This part is the floor of the electronics bay at the tail of a spraying drone. It keeps wash water out from below. 3,000 a year.

Datum: middle of the rear cross beam's top face; x sideways, y rearwards, in mm.
- Beam: 60 wide, reaching to x ±143. M6 bolts pass down into it at (±129, -14) and (±105, 14). Cables come up through 26 mm seals at (±68, 0).
- Power board: on pressed standoffs for 4.2 mm holes, at (±75, 38) and (±75, 90).
- Battery socket: M4 screws from above at (±42, -8); 6 mm holes in the beam's top leave room for their tips.
- Cover: its foot is 185 to each side back to y 18, steps in to 173 there to pass the corner castings, and tapers from y 56. M4 screws from above at (±48, 117) and (±139, 90).
- Supply leads, 6.3 thick, two on each side, run forward near x ±156 from y 20, the lower one only 3.6 above the beam to its centre and the other 8.9.
- Corner castings, level with the beam's top, close the underside beside the beam's ends. From a corner at (±175, 37) outwards their bodies stand 3 higher.

Everything here meets one level face, so a flat sheet is enough and no bends are needed. At 3,000 a year laser cutting avoids a press tool, and the outline can follow the cover.

The screws for cover and socket come from above, and the socket's stand over a closed beam where no nut can be held, so the tray carries the threads itself. That sets the thickness: 4 mm gives an M4 nearly six turns.

The sheet is 372 mm wide, 1 mm past the cover's foot on each side, and runs 155 mm front to back, to take the two rear cover screws. The lowest forward lead on each side dips below the sheet's top face, so a 20 mm slot lets it through to the front edge; the castings below shut it. A notch in each side of the sheet clears the castings' raised corner by 0.8 mm.

The beam's own M6 bolts clamp the tray through four 6.6 mm holes, which saves separate fixings. 5052-H32, anodised, stands the fertiliser. The six M4 holes are drilled and tapped after cutting.

The part in build123d (millimetres):

```python
"""Tail tray. The beam's middle is at y = 242, and its top face at z = 0."""

import math
from collections import namedtuple
from build123d import *

ELBOW_Y = 242
BEAM = 60
SIDE_X = 156
SIDE_END = ELBOW_Y - BEAM / 2
TENON_BOLTS = [(129, 14), (105, -14)]  # x, and the way toward the middle of the frame
BEAM_CABLE_X = 68
BEAM_CABLE_D = 26
TRAY_T = 4
TAIL_SCREWS = [(-48, 359), (48, 359), (-139, 332), (139, 332)]
SOCKET_Y, SOCKET_SCREWS = 234, (-42, 42)
PDB_Y = 306
PDB_SCREWS = [(x, y) for x in (-75, 75) for y in (-26, 26)]
LEAD_NOTCH = (20, 15)
PITCH = {3: 0.5, 4: 0.7, 5: 0.8, 6: 1, 8: 1.25}
Z = Vector(0, 0, 1)
CUT = Mode.SUBTRACT


def slope(degrees):
    return math.tan(math.radians(degrees))


def across_y(half):
    return half + [(-p[0], *p[1:]) for p in reversed(half) if p[0]]


def sketch(points, level=0.0, inset=0.0, on=Plane.XY):
    """The face inside corners (x, y) or (x, y, radius), moved in by inset."""
    if sum(a[0] * b[1] - a[1] * b[0] for a, b in zip(points, points[1:] + points[:1])) < 0:
        points = points[::-1]
    spots, corners, edges = [Vector(p[0], p[1], level) for p in points], [], []
    for i, p in enumerate(points):
        come, go = (spots[i] - spots[i - 1]).normalized(), (spots[(i + 1) % len(spots)] - spots[i]).normalized()
        turn = math.atan2(come.cross(go).Z, come.dot(go))
        tip = spots[i] + (Z.cross(come) + Z.cross(go)) * (inset / (1 + come.dot(go)))
        r = max(p[2] - inset * math.copysign(1, turn), 0.3) if len(p) > 2 and p[2] else 0
        run = r * math.tan(abs(turn) / 2)
        corners.append((tip - come * run, tip + (go - come).normalized() * (r / math.cos(turn / 2) - r), tip + go * run) if run > 1e-6 else (tip, None, tip))
    for (a, middle, b), following in zip(corners, corners[1:] + corners[:1]):
        if middle is not None:
            edges.append(Edge.make_three_point_arc(a, middle, b))
        if (following[0] - b).length > 1e-5:
            edges.append(Edge.make_line(b, following[0]))
    return Face(Wire(edges)).moved(on.location)


def drafted(points, z0, z1, draft=1.0, inset=0.0, on=Plane.XY):
    """A prism from z0 that narrows toward z1."""
    if not draft:
        return Solid.extrude(sketch(points, z0, inset, on), on.z_dir * (z1 - z0))
    ends = sketch(points, z0, inset, on), sketch(points, z1, inset + abs(z1 - z0) * slope(draft), on)
    return Solid.make_loft([end.outer_wire() for end in ends], ruled=True)


def pad(points, z0, z1, draft=1.0, inset=0.0, on=Plane.XY, mode=Mode.ADD):
    add(drafted(points, z0, z1, draft, inset, on), mode=mode)


def cone(d, z0, z1, draft=0.0, at=(0, 0), on=Plane.XY):
    base = Plane(on.from_local_coords((*at, z0)), on.x_dir, on.z_dir * math.copysign(1, z1 - z0))
    if draft:
        return Solid.make_cone(d / 2, d / 2 - abs(z1 - z0) * slope(draft), abs(z1 - z0), base)
    return Solid.make_cylinder(d / 2, abs(z1 - z0), base)


def revolved(profile, on=Plane.XY, arc=360):
    """A profile of (radius, level) corners, turned about the plane's z."""
    return Solid.revolve(sketch(profile, on=Plane(on.origin, on.x_dir, -on.y_dir)), arc, Axis(on.origin, on.z_dir))


Bore = namedtuple("Bore", "at along d depth tap tap_depth ream pitch", defaults=(0, 0, 0, 0))


def tapped(at, along, size, length, through=False):
    return Bore(at, along, round(size - PITCH[size], 1), length + (3.5 if through else 3) * PITCH[size] + 0.3 * size, size, length + 2 * PITCH[size] * through)


def drill(bores):
    """Drilled, tapped and reamed holes; depth is to the drill's point."""
    cutters = []
    for b in bores:
        r = (b.ream or b.d) / 2
        mouth = [(b.tap / 2, -1), (b.tap / 2, b.tap_depth), (r, b.tap_depth)] if b.tap else [(r, -1)]
        cutters.append(revolved([(0, -1), *mouth, (r, b.depth - r / slope(59)), (0, b.depth)], Plane(b.at, z_dir=b.along)))
    add(cutters, mode=CUT)


TAIL_X = 185
LEAD_SLOT_END = 262
TRAY = across_y([(SIDE_X - LEAD_NOTCH[0] / 2, SIDE_END + 1, 1), (SIDE_X - LEAD_NOTCH[0] / 2, LEAD_SLOT_END, 3), (SIDE_X + LEAD_NOTCH[0] / 2, LEAD_SLOT_END, 3), (SIDE_X + LEAD_NOTCH[0] / 2, SIDE_END + 1, 1),
                 (TAIL_X + 1, SIDE_END + 1, 3), (TAIL_X + 1, 263, 1), (174, 279.5, 1), (TAIL_X + 1, 288.5, 1), (160, 324, 8), (104, 368, 10)])  # the corner castings close the slots from below; the notches clear the castings' raised bodies
PDB_SPOTS = [(x, PDB_Y + y) for x, y in PDB_SCREWS]
TRAY_HOLES = [*((6.6, (s * x, ELBOW_Y - y)) for s in (1, -1) for x, y in TENON_BOLTS), *((BEAM_CABLE_D, (s * BEAM_CABLE_X, ELBOW_Y)) for s in (1, -1)), *((4.2, spot) for spot in PDB_SPOTS)]
TRAY_BORES = [tapped((*spot, TRAY_T), -Z, 4, TRAY_T, True) for spot in [*TAIL_SCREWS, *((x, SOCKET_Y) for x in SOCKET_SCREWS)]]

with BuildPart() as tray:
    pad(TRAY, 0, TRAY_T, 0)
    add([cone(d, 0, TRAY_T, at=spot) for d, spot in TRAY_HOLES], mode=CUT)
    drill(TRAY_BORES)

result = tray.part
```
